A robot thumb's end joint is a servo with an output hub on each side. Two halves, joined at x = 0, form the thumb's tip round it; this brief is for the half at -x. Datum: servo axis along x, z toward the tip, palm toward -y; mm.

1. Hub: face at x = -11.8, 12.5 across, with a key along z, 12 long, 3.6 wide, 1 high. An M2.5 screw on the axis has a head 6.5 across and 0.7 high.
2. The servo's corners sweep a radius of 13.2 as the tip turns through 92°.
3. The other half is screwed on by two M2 screws at y -1.9, z 24 and y 0, z 44.5.
4. A rubber pad covers the palm side and the end.
5. A sensor flex, 1.3 wide, passes between the halves at z 12 to 21.
6. Load: 10 N on the pad at z 47.
7. Tip up to z = 65 and 31 wide. 300 a year.
8. The thumb body's side plate stands in the ear's plane, at x -11.7 to -13.3, cut to a radius of 8.6 round the axis. With the tip straight, its edge behind the ear is at y 4.2 and reaches z 10.9, and its front corner is at y -2.5, z -8.2. A pad on the servo's palm side reaches 13.6 from the axis.

The keys stand 25.6 mm apart over their ends and the hub faces 23.6 mm, so a one-piece tip couldn't pass over them. Each half slides on from its own side instead.

This half is milled from 7075. Its ear is 1.9 mm thick, with a slot 12.2 × 3.68 mm for the key. The slot is 1.25 mm deep against a key of 1 mm, so the ear seats on the hub's face and not on the key. The tip's 0.47 N m passes through the keys, which are bonded in.

The screw head's seat, 7.6 mm across and 0.7 mm deep, breaks into the slot. But it does so by only 0.05 mm, and a milled depth varies by ±0.1 mm, so a skin can stay across the screw's way. So a 2.7 mm hole is drilled through the ear on the axis. At the nominal depths it lies within the slot's opening and doesn't show on the model, so the drawing must call for it. The screw's head clamps the 1.2 mm shoulders on both sides.

On the palm side the space for the servo runs to z = 14.4, clear of its corners. Its inner corner at y = 7, z = 14.4 is 11.8 mm deep and closed by the ear, and can't be milled sharp. It has a radius of 2 mm, which still clears the servo. The joint face has two blind M2 threads, a hollow 0.9 mm deep for the flex and a pocket 7 mm deep that saves weight.

The ear is notched behind to clear the thumb body's plate, and set back in front. At the end of the bend the plate's corner comes to y = -8.12, z = 2.8. An edge at y = -8.2, straight up from the ear's round end, would meet it 1.6° too early. So from z = 2.2 up the edge is at y = -7.9, which leaves 0.2 mm. The other half has the same ear and the same space for the servo, so its designer is asked for the same hole, radius and edge.

CAD program (build123d, mm):

```python
"""Thumb tip rear."""

import math
from functools import cache
from build123d import *

POINT = 0.3  # a drill's point, in diameters
CLEAR = {1.6: 1.8, 2: 2.2, 2.5: 2.7, 3: 3.4}  # clearance holes
TAIL_W = 1.3
YOKE_R = 8.2
EAR_FRONT = -7.9  # clears the corner of the body's plate at the end of the bend
EAR_Y = (11.8, 13.7)
KEY = (12, 3.6, 1)
KEY_DRAW = 0.25
KEY_PLAY = 0.08
PIVOT_HEAD_T = 0.7
PIVOT_SEAT_D = 7.6
COLLAR_Z = (14.4, 18)
THUMB_ROWS = [(COLLAR_Z[1], 13.7, 13.7, 14, 8.8, 4, 4, 4, 2.5), (19.3, 12.2, 12.2, 14.3, 7.4, 4.6, 4.6, 4.6, 2.7), (21.5, 10.9, 10.9, 14.6, 5.8, 5.4, 5.4, 5.4, 3.2),
              (25, 10.2, 10.2, 14.6, 4.7, 6.2, 6.2, 6.2, 4), (32, 9.7, 9.7, 14.2, 4.3, 6.8, 6.8, 6.8, 4.6), (40, 9.3, 9.3, 13.2, 4.1, 7, 7, 7, 5),
              (47, 8.6, 8.6, 11.5, 3.8, 6.6, 6.6, 6.6, 5), (52, 7.4, 7.4, 9.6, 3.1, 5.8, 5.8, 5.8, 4.7), (56, 5, 5, 7, 1.5, 4, 4, 4, 3.5),
              (57.8, 2.6, 2.6, 4.7, -0.2, 2.1, 2.1, 2.1, 1.9), (58.3, 0.9, 0.9, 3.2, -1.5, 0.7, 0.7, 0.7, 0.7)]
THUMB_PAD_EDGE = [(-18, 18.6), (-12.5, 18.6), (-9.6, 22, 3), (-7.6, 40, 20), (-3.6, 49.6, 6), (7, 51.5), (7, 62), (-18, 62)]
THUMB_SEAM, SEAM_W, SEAM_DEEP = [(-8.4, 22.8), (-7.5, 31), (-6.3, 40), (-4.7, 45.5), (-2.2, 49), (1.2, 49.9)], 0.6, 0.1  # the hairline beside the pad
THUMB_TIP_SCREWS = [(-1.9, 24), (0, 44.5)]
THUMB_LOOP = [(-11, 12), (7, 12), (7, 16, 5), (4.5, 21.5, 4), (-11, 21.5)]
ADD, CUT, KEEP = Mode.ADD, Mode.SUBTRACT, Mode.INTERSECT
WAY = {"x": Vector(1, 0, 0), "y": Vector(0, 1, 0), "z": Vector(0, 0, 1)}
FAR = 150


def plane(axis, at):
    """The sketch plane square to an axis. Its coordinates are (y, z), (x, z) or (x, y)."""
    return {"x": Plane.YZ.offset(at), "y": Plane.XZ.offset(-at), "z": Plane.XY.offset(at)}[axis]


def outline(*corners):
    """A closed profile through corners (u, v), rounded where a radius follows."""
    points, turns = [Vector(*c[:2]) for c in corners], []
    for before, p, after, c in zip(points[-1:] + points, points, points[1:] + points[:1], corners):
        a, b, r = (before - p).normalized(), (after - p).normalized(), c[2] if len(c) > 2 else 0
        half = math.acos(a.dot(b)) / 2
        turns.append((p + a * (r / math.tan(half)), p + (a + b).normalized() * (r / math.sin(half) - r), p + b * (r / math.tan(half))) if r else (p,))
    edges = []
    for turn, following in zip(turns, turns[1:] + turns[:1]):
        edges += [Edge.make_three_point_arc(*turn)] if len(turn) > 1 else []
        edges += [Edge.make_line(turn[-1], following[0])] if (turn[-1] - following[0]).length > 1e-6 else []
    face = Face(Wire(edges))
    return face if face.normal_at().Z > 0 else -face


def rect(u0, u1, v0, v1, r=0):
    return outline((u0, v0, r), (u1, v0, r), (u1, v1, r), (u0, v1, r))


def disc(d, at=(0, 0)):
    return Face(Wire.make_circle(d / 2, Plane((*at, 0))))


def bar(p, q, r):
    """A round-ended bar from p to q."""
    return Pos(*p) * Rot(0, 0, math.degrees(math.atan2(q[1] - p[1], q[0] - p[0]))) * rect(-r, math.dist(p, q) + r, -r, r, r)


def slot(length, width):
    return bar(((width - length) / 2, 0), ((length - width) / 2, 0), width / 2)


def prisms(axis, a, b, *profiles):
    return [Solid.extrude(plane(axis, a) * face, WAY[axis] * (b - a)) for profile in profiles for face in profile.faces()]


def pad(axis, a, b, *profiles, mode=ADD):
    """Extrudes profiles along an axis from a to b into the piece being built."""
    for profile in profiles if mode == ADD else [Compound([f for p in profiles for f in p.faces()])]:
        extrude([plane(axis, a) * face for face in profile.faces()], amount=abs(b - a), dir=WAY[axis] * math.copysign(1, b - a), mode=mode)


def pocket(axis, a, b, *profiles):
    pad(axis, a, b, *profiles, mode=CUT)


def turned(axis, profile, *places, mode=ADD):
    """Revolves a profile of (radius, place along the axis) about each of the places."""
    flip = -1 if axis == "y" else 1
    face = Plane.XZ * outline(*[(r, flip * s, *rest) for r, s, *rest in profile])
    add([plane(axis, 0).location * Pos(*p) * Solid.revolve(face, 360, Axis.Z) for p in places or [(0, 0)]], mode=mode)


def hole(axis, mouth, end, d, *places, blind=False, lead=0):
    """Drilled holes from their mouth to end; a blind one ends in the drill's point. lead: a chamfer or countersink at the mouth."""
    way = math.copysign(1, end - mouth)
    start = [(0, mouth), (d / 2 + lead, mouth), (d / 2, mouth + way * lead)] if lead else [(0, mouth), (d / 2, mouth)]
    turned(axis, [*start, (d / 2, end), (0, end + way * POINT * d * blind)], *places, mode=CUT)


def evenly(rows, count):
    """Rows at even steps on curves that pass through the given ones and never overshoot them."""
    steps = [math.hypot(b[0] - a[0], max(abs(v - u) for u, v in zip(a[1:5], b[1:5]))) for a, b in zip(rows, rows[1:])]
    rates = [[(v - u) / h for u, v in zip(a, b)] for a, b, h in zip(rows, rows[1:], steps)]
    slopes = [rates[0], *([2 * p * q / (p + q) if p * q > 0 else 0 for p, q in zip(a, b)] for a, b in zip(rates, rates[1:])), rates[-1]]
    for i in range(count):
        s, k = i * sum(steps) / (count - 1), 0
        while k < len(steps) - 1 and s > steps[k]:
            s, k = s - steps[k], k + 1
        t, h = s / steps[k], steps[k]
        yield [(1 + 2 * t) * (1 - t) ** 2 * a + t * (1 - t) ** 2 * h * p + t * t * (3 - 2 * t) * b + t * t * (t - 1) * h * q
               for a, b, p, q in zip(rows[k], rows[k + 1], slopes[k], slopes[k + 1])]


def ring(z, left, right, front, back, across, deep, right_r, back_r, hollow=None):
    """One section of a sculpted body: four quarter ellipses between straight sides. hollow: the depth of waves in its back, not used here."""
    corners = [(-left, -front, (0, deep), (across, 0)), (right, -front, (-right_r, 0), (0, right_r)), (right, back, (0, -back_r), (-back_r, 0)), (-left, back, (back_r, 0), (0, -back_r))]
    bends = [[Vector(x + a[0] * s + b[0] * t, y + a[1] * s + b[1] * t, z) for s, t in ((1, 0), (0.448, 0), (0, 0.448), (0, 1))] for x, y, a, b in corners]
    edges = [e for bend, following in zip(bends, bends[1:] + bends[:1]) for e in (Edge.make_bezier(*bend), Edge.make_line(bend[-1], following[0]))]
    if hollow is not None:
        a, b, shares = bends[2][-1], bends[3][0], (0, 0.07, 0.21, 0.36, 0.5, 0.64, 0.79, 0.93, 1)
        waves = [a + (b - a) * s - Vector(0, hollow * (k in (2, 4, 6))) for k, s in enumerate(shares)]
        edges[5] = Edge.make_spline(waves, [b - a, b - a], parameters=list(shares), scale=False)
    return Wire(edges)


def sculpted(rows, count, out=0.0, trim=lambda z, left, right: (left, right)):
    """A smooth solid through rows. out: grown by that much, square to its skin; trim: narrows its sides, by height."""
    rows, rings = list(evenly(rows, count)), []
    for k, (z, *row) in enumerate(rows):
        a, b = rows[max(k - 1, 0)], rows[min(k + 1, count - 1)]
        sides = [out * math.hypot(1, (b[i] - a[i]) / (b[0] - a[0])) for i in (1, 2, 3, 4)]
        left, right, front, back = (v + s for v, s in zip(row, sides))
        widths = trim(z, left, right)
        radii = [(v + min(sides, key=abs) * 0.2 + (sum(sides) / 4) * 0.8) * sum(widths) / (left + right) for v in row[4:8]]
        rings.append(ring(z - 0.2 * (k == 0 and out < 0), *widths, front, back, *radii, *row[8:]))
    return Solid.make_loft(rings)


def shrunk(rows, by):
    """Rows of a domed body, smaller all round and at its end."""
    first, last = rows[0][0], rows[-1][0]
    return [(z - by * ((z - first) / (last - first)) ** 2, *(v - by * min(1, rest[0] / rows[0][1]) for v in rest)) for z, *rest in rows]


def grooved(body, floor, cutters):
    """A body with grooves down to a smaller one, where the cutters cross its skin."""
    return body.cut(*cutters).fuse(floor)


@cache
def thumb_dome(inset=0.0):
    return sculpted(shrunk(THUMB_ROWS, inset), 24)


def seam_line():
    return Edge.make_spline([Vector(0, *p) for p in THUMB_SEAM])


side = -1

with BuildPart() as tip:
    extrude(Face(ring(*THUMB_ROWS[0])), amount=COLLAR_Z[1] + YOKE_R, dir=(0, 0, -1))
    ear = outline((EAR_FRONT, 0), (EAR_FRONT, COLLAR_Z[0] - 2, 3), (-11, COLLAR_Z[0], 2), (-15, COLLAR_Z[0]), (-15, 20), (10, 20), (10, 11.5), (4, 11.5, 1.8), (4, 7.5, 1.8), (7, 4)) + disc(2 * YOKE_R)
    pad("x", -15, 15, ear, mode=KEEP)
    pocket("x", -EAR_Y[0], EAR_Y[0], rect(-20, 7, -10, COLLAR_Z[0], 2), rect(-20, 20, -10, 11))  # for the servo; the radius is the cutter's
    add(grooved(thumb_dome(), thumb_dome(SEAM_DEEP), prisms("x", -15, 15, Face(plane("x", 0).to_local_coords(seam_line()).offset_2d(SEAM_W / 2)))))
    pocket("x", -15, 15, outline(*THUMB_PAD_EDGE))
    pocket("x", 0, -side * 20, rect(-FAR, FAR, -FAR, FAR))
    pocket("x", 0, side * 7, rect(-5.5, 1, 28.5, 39.5, 2.6))  # lightens it
    pocket("x", 0, side * (TAIL_W / 2 + 0.25), outline(*THUMB_LOOP))  # the halves close round the touch array's flex
    pocket("x", side * EAR_Y[0], side * (EAR_Y[0] + KEY[2] + KEY_DRAW), Rot(0, 0, 90) * slot(KEY[0] + 0.2, KEY[1] + KEY_PLAY))
    hole("x", side * EAR_Y[1], side * (EAR_Y[1] - PIVOT_HEAD_T), PIVOT_SEAT_D, (0, 0))
    hole("x", side * EAR_Y[1], side * EAR_Y[0], CLEAR[2.5], (0, 0))  # through any skin between seat and slot; the drawing must call for it
    if side > 0:
        hole("x", 15, 3.5, 4.2, *THUMB_TIP_SCREWS)
        hole("x", 3.5, 0, CLEAR[2], *THUMB_TIP_SCREWS)
    else:
        hole("x", 0, -5, 2, *THUMB_TIP_SCREWS, blind=True)

result = tip.part
```
